- Needed: 600 a year, one for each end of a linear motor's sliding shaft.
- It covers the shaft's end and keeps the shaft from sliding out of the motor.
- Datum: the shaft's end face.
- Shaft: 30 mm diameter, with an M16 coarse thread 21 mm deep in its end. Users take the cap off to fit their load to that thread, so nothing may stay behind in it.
- Stop: a flat ring on the motor, 32.5 mm inside and 48 outside. In normal work it comes within 24 mm of the datum, and the cap must not touch it then.
- Overrun: the cap meets the ring with up to 643 N.
- Wet surroundings; handled by users.

The cap has to be wider than the ring's 32.5 mm opening, light, and easy to remove. I turn it from 6061-T6 bar and anodise it.

It is 35 mm in diameter, with a 30.06 mm socket that sleeves 20 mm over the shaft. Its rim therefore stays 4 mm from the ring in normal work. On overrun it lands on about 100 mm², so 643 N gives 6.4 MPa.

Behind the socket is an M16 thread, 14.5 mm deep, for a standard 25 mm set screw. The screw is locked into the cap and reaches 14 mm into the shaft dry, so cap and screw come off together and leave the load thread free.

The whole cap is 40 mm long, which leaves 2.5 mm of metal over the flat-bottomed hole. The last 14 mm tapers to 25 mm. There is no buffer in it: a fast runaway has to be caught by the machine.

The model, in build123d:

```python
"""Shaft cap. Rim at z = 0; the shaft's end face, the datum, meets the socket's floor at z = 20."""

import math
from build123d import *

SLIP = 0.06  # play of slip fits and bonded seats, on the diameter
EDGE, BREAK = 0.5, 0.3  # lead-in chamfer; the same on thin walls
CORE = {2.5: 2.05, 4: 3.3, 5: 4.2, 6: 5, 8: 6.8, 16: 14}  # tap drills
POINT = 140  # drill point angle
SHAFT_D = 30
STUD_M = 16
CAP_D, CAP_L, CAP_TIP_D, CAP_CONE = 35, 40, 25, 14
CAP_SOCKET, CAP_TAP, CAP_DRILL = 20, 14.5, 17.5  # the thread from the floor of the socket


def point_length(d):
    return d / 2 / math.tan(math.radians(POINT / 2))


def half_section(profile):
    """The face to revolve about z, from (diameter, z) corners."""
    with BuildSketch(Plane.XZ) as section:
        with BuildLine():
            Polyline([(d / 2, z) for d, z in profile], close=True)
        make_face()
    return section.sketch


def tapped_hole(m, tap, drill, sink=0, flat=False):
    """A blind tapped hole below z = 0, with the drill's point or a flat floor, and a chamfered mouth."""
    mouth = [(m + 2 * sink, 0), (m, -sink)] if sink else [(m, 0)]
    section = half_section([(0, 0), *mouth, (m, -tap), (CORE[m], -tap), (CORE[m], -drill), (0, -drill - (0 if flat else point_length(CORE[m])))])
    return Solid.revolve(section.face(), 360, Axis.Z)


socket = SHAFT_D + SLIP
with BuildPart() as cap:
    revolve(half_section([(socket + 2 * EDGE, 0), (CAP_D - 2 * BREAK, 0), (CAP_D, BREAK), (CAP_D, CAP_L - CAP_CONE), (CAP_TIP_D, CAP_L), (0, CAP_L),
                          (0, CAP_SOCKET), (socket, CAP_SOCKET), (socket, EDGE)]), Axis.Z)
    with Locations(Plane((0, 0, CAP_SOCKET), z_dir=(0, 0, -1))):
        add(tapped_hole(STUD_M, CAP_TAP, CAP_DRILL, EDGE, flat=True), mode=Mode.SUBTRACT)

result = cap.part
```
